An overhead car wash rests its 80 mm square steel beams on brackets along the bay walls, and this part is the seat the beam lies on. It joins an upright wall plate 180 mm wide, whose face is the datum, and a 6 mm upright rib below runs out 290 mm along its middle. Two M12 U-bolts with legs 94 mm apart clamp the beam 75 and 275 mm from the datum; the beam must be able to slide 20 mm either way before they are tightened, and in the worst case 1.8 kN hangs from it 900 mm out. The bay is wet all day, and 1,200 are needed a year.

The beam tips over the seat's front edge, so length out from the wall is what counts. At 300 mm the U-bolt nearest the wall has a lever of 225 mm and holds 1.8 × 600/225 = 4.8 kN, while the front edge presses down with 6.6 kN. The rib ends only 10 mm short of that edge, so 8 mm plate hardly has to bend there.

The width of 130 mm leaves 11 mm of steel outside each 13.5 mm bolt hole and a full seat for the nuts underneath. The holes are round: the beam slides under the U-bolts, so the shelf needs no slots. The two free corners are rounded to 12 mm.

A flat S235 blank with four holes is one laser cut. It is welded to wall plate and rib, and the bracket is then hot-dip galvanised against the spray.

The model, in FreeCAD:

```python
"""Shelf. A beam lies on it, under two U-bolts; no weld on the beam carries the carriage."""

import FreeCAD as App
import Part
from FreeCAD import Vector

PLATE = 8
SHELF_SIZE = (300, 130)
U_BOLT_X = (75, 275)
U_BOLT_PITCH = 94
BOTH = (1, -1)
U_BOLT_SPOTS = [(x, s * U_BOLT_PITCH / 2) for x in U_BOLT_X for s in BOTH]

length, width = SHELF_SIZE
shelf = Part.makeBox(length, width, PLATE, Vector(0, -width / 2, 0))
corners = [
    e
    for e in shelf.Edges
    if abs(e.CenterOfMass.x - length) < 1e-6 and abs(e.CenterOfMass.z - PLATE / 2) < 1e-6
]
shelf = shelf.makeFillet(12, corners)
holes = [Part.makeCylinder(6.75, PLATE, Vector(x, y, 0)) for x, y in U_BOLT_SPOTS]
shelf = shelf.cut(holes)

result = shelf
Part.show(result)
```
